A dust pipe rises into the bag chamber of a vacuum robot's dock, and the joint between them must not leak. At the chamber's floor the pipe is a rounded square, 33.8 mm across with corners of about 9 mm radius. It ends 8 mm above the floor's underside, in a square opening of 34 mm. The chamber is lowered over the standing pipe at final assembly, where nobody can reach the joint, and the two may sit a little off centre. For some seconds at each emptying, the air inside is up to 17 kPa below that outside, and carries fine dust. Provide 200,000 a year.

The gap is only 0.1 mm a side when centred, but it is uneven and out of reach, so the seal has to find the pipe by itself. I use a foam collar glued under the chamber's floor before assembly.

Its hole is a 31.2 mm rounded square. The 33.8 mm pipe pushes through and stretches it by 1.3 mm on each side, which keeps it tight when the two parts are off centre. The outside is 41 mm, so a border of 3.5 mm lies on the floor round the opening for the glue.

It is 4 mm thick, enough to lie along the pipe as a band and not as a thin edge. Suction draws the foam toward the gap and so helps it seal.

The shape is one flat outline with a hole, cut from sheet on a steel-rule die.

The part in build123d (millimetres):

```python
"""Riser seal. Foam collar under the bag chamber, which the riser is pushed through."""

from build123d import *

DRAFT = 0.55
RISER, RISER_W = (-76, 8), 36


def rect(x0, x1, y0, y1, r=0):
    with BuildSketch() as s:
        with Locations(((x0 + x1) / 2, (y0 + y1) / 2)):
            RectangleRounded(abs(x1 - x0), abs(y1 - y0), r) if r else Rectangle(abs(x1 - x0), abs(y1 - y0))
    return s.sketch


def oblong(w, h, r=0, at=(0, 0)):
    return rect(at[0] - w / 2, at[0] + w / 2, at[1] - h / 2, at[1] + h / 2, r)


def pad(sketch, a, b, draft=DRAFT, on=Plane.XY):
    """The sketch at level a, carried to level b and narrowing by the draft."""
    base, solids = on.offset(a), []
    for face in sketch.faces():
        solid = Solid.extrude(base * face, on.z_dir * (b - a))
        if draft:
            walls = [f for f in solid.faces() if abs(f.normal_at().dot(on.z_dir)) < 0.5]
            solid = solid.draft(walls, Plane(base.origin, z_dir=on.z_dir * (b - a)), draft)
        solids.append(solid)
    return solids[0] if len(solids) == 1 else Compound(solids)


def join(*solids):
    add(list(solids))


def square(w, at=RISER):
    return oblong(w, w, w / 2 - 8, at)


with BuildPart() as p:
    join(pad(square(RISER_W + 5, (0, 0)) - square(RISER_W - 4.8, (0, 0)), 0, 4, 0))

result = p.part
```
